We need a holder for a small gearmotor on a racing robot's 1.6 mm circuit board, 400 a year, indoors. Datum: z = 0 on the board, x = 0 under the axle, y outboard.

- Motor can: 15.4 wide, 12 over its flats, lying on one flat from y = 19 to 45.4. A 16 mm round gearbox follows outboard. Each round side has a vertical slot 2.4 wide at y = 23.9, open inward to x = ±6.7.
- Board: 3.2 holes at x = ±13.7, y = 18 and 41. It ends at y = 45.4 and x = ±17.3, notched to ±12.3 from y = 27.7 to 33.
- A self-adhesive sponge pad, 8 x 20 x 1.5, presses the can down when squeezed by 0.5 ± 0.3: 10 to 40 N.
- Solder tags: below y = 20, keep x = ±9 open.

The motor reacts 25 mN·m and must not slide out. One piece must serve both sides, turned half round, and show which end faces the wheel.

The pad must set the force on the can, so the holder must never squeeze it. I make a saddle, open below, that drops over the can with 0.15 mm at each side and 0.4 mm above. Over the pad the roof rises to 13.0 mm, which leaves the pad 1.0 mm.

It is printed solid in PETG with its feet on the bed, so the seat's roof is a short bridge. The arch is about 2.1 mm thick at the sides. The roof is 1.4 mm over the pad, and 1.0 mm under the two arrows that point to the wheel.

The feet are 4.2 mm thick and follow the board's edge. M3 screws pass through 3.4 mm holes and clamp them flat. Beside the tags they start 9.6 mm from the middle, to stay clear.

Two ribs 1.8 mm wide enter the can's slots from above and stop it sliding. Their lower ends taper, and the seat has a 0.4 mm lead-in, so the saddle finds the can.

CAD program (build123d, mm):

```python
"""Motor mount. An arch on two lobed feet, which are bolted flat to the board. It is set over the can from above, and its pad presses the can's flat onto the board."""

from build123d import *

M3_CLEAR = 3.4
EAR_X, EAR_WAIST_X, EAR_Y = 17.3, 12.3, 45.4  # the ears under the motor mounts
EAR_EDGE = [(EAR_X, 22.7, 1), (EAR_WAIST_X, 27.7, 1), (EAR_WAIST_X, 33, 1), (EAR_X, 38, 1), (EAR_X, 42.4, 1), (14.3, EAR_Y, 1)]
BOLT_X, BOLT_YS = 13.7, (18, 41)
CAN_D = 15.4
CAN_FLATS = 12
VENT_Z = -21.5
VENT_X = 6.7
AXLE_Z = CAN_FLATS / 2
MOUNT_R, MOUNT_H, MOUNT_Y0, MOUNT_CHAMFER = 10, 14.4, 20.3, 0.5
FOOT_H, FOOT_Y0, FOOT_IN_X = 4.2, 14.2, 9.6
SEAT_PLAY, ROOF_PLAY, MOUNT_LEAD_IN = 0.15, 0.4, 0.4  # beside and above the can: the print never presses it
KEY_W, KEY_DEPTH, KEY_H, KEY_PLAY = 1.8, 1.6, 10.4, 0.2  # two ribs stand in the can's slots, and keep the motor from sliding out
PAD_L = 20
PAD_T = 1.5
PAD_PLAY = 0.3
PAD_SQUEEZE = 0.5  # a third of the pad: about 22 N on the can, and 10 to 40 N if print and can are 0.3 off
PAD_Y, PAD_Z = (MOUNT_Y0 + EAR_Y) / 2, CAN_FLATS - PAD_SQUEEZE
ARROW_W, ARROW_L, ARROW_STROKE, ARROW_DEPTH, ARROW_YS = 6, 6.5, 1.2, 0.4, (23.8, 36.2)


def ends_swapped(corners):
    return [(-x, y, r) for x, y, r in reversed(corners)]


MOUNT_BOLTS = [(end * BOLT_X, y) for y in BOLT_YS for end in (-1, 1)]


def rounded(corners):
    """A sketch through corners (x, y, radius)."""
    with BuildSketch() as sketch:
        with BuildLine():
            FilletPolyline([(x, y) for x, y, _ in corners], radius=[r for *_, r in corners], close=True)
        make_face()
    return sketch.sketch if sketch.face().normal_at().Z > 0 else Sketch([-sketch.face()])


half_foot = [(FOOT_IN_X, MOUNT_Y0, 0), (FOOT_IN_X, FOOT_Y0, 0.6), (EAR_X, FOOT_Y0, 0.6), *EAR_EDGE]
seat = CAN_D / 2 + SEAT_PLAY
with BuildPart() as mount:
    with BuildSketch(Plane.XZ.offset(-MOUNT_Y0)):
        with Locations((0, AXLE_Z)):
            Circle(MOUNT_R)
            Rectangle(2 * MOUNT_R, AXLE_Z, align=(Align.CENTER, Align.MAX))
        Rectangle(3 * MOUNT_R, MOUNT_H, align=(Align.CENTER, Align.MIN), mode=Mode.INTERSECT)
    extrude(amount=MOUNT_Y0 - EAR_Y)
    chamfer([edge for edge in mount.edges().filter_by(Plane.XZ) if edge.center().Z > 1], MOUNT_CHAMFER)
    with BuildSketch():
        add(rounded(half_foot + ends_swapped(half_foot)))
    extrude(amount=FOOT_H)
    # Seat of the 050 can, open below, with a lead-in; its roof is higher over the pad
    pocket = PAD_L + 2 * PAD_PLAY
    for y, length, roof in ((0, 2 * EAR_Y, CAN_FLATS + ROOF_PLAY), (PAD_Y - pocket / 2, pocket, PAD_Z + PAD_T)):
        with BuildSketch(Plane.XZ.offset(-y)):
            with Locations((0, AXLE_Z + ROOF_PLAY)):
                Circle(seat)
                Rectangle(2 * seat, CAN_FLATS, align=(Align.CENTER, Align.MAX))
            Trapezoid(2 * (seat + MOUNT_LEAD_IN), MOUNT_LEAD_IN, 45, align=(Align.CENTER, Align.MIN))
            Rectangle(3 * seat, roof, align=(Align.CENTER, Align.MIN), mode=Mode.INTERSECT)
        extrude(amount=-length, mode=Mode.SUBTRACT)
    # The ribs for the can's slots, tapered at their lower ends
    with BuildSketch(*[Plane.YZ.offset(x) for x in (VENT_X + KEY_PLAY, -VENT_X - KEY_PLAY - KEY_DEPTH)]):
        with Locations((EAR_Y + VENT_Z, 0)):
            half = [(KEY_W / 2 - MOUNT_LEAD_IN / 2, 0), (KEY_W / 2, 2 * MOUNT_LEAD_IN), (KEY_W / 2, KEY_H)]
            Polygon(*half, *[(-y, z) for y, z in reversed(half)], align=None)
    extrude(amount=KEY_DEPTH)
    with BuildSketch():
        with Locations(MOUNT_BOLTS):
            Circle(M3_CLEAR / 2)
    extrude(amount=FOOT_H, mode=Mode.SUBTRACT)
    # Two arrows point to the wheel's end
    crotch = ARROW_L * (1 - 2 * ARROW_STROKE / ARROW_W)
    with BuildSketch(Plane.XY.offset(MOUNT_H)):
        with Locations([(0, y) for y in ARROW_YS]):
            Polygon((ARROW_W / 2, 0), (0, ARROW_L), (-ARROW_W / 2, 0), (ARROW_STROKE - ARROW_W / 2, 0), (0, crotch), (ARROW_W / 2 - ARROW_STROKE, 0), align=None)
    extrude(amount=-ARROW_DEPTH, mode=Mode.SUBTRACT)

result = mount.part
```
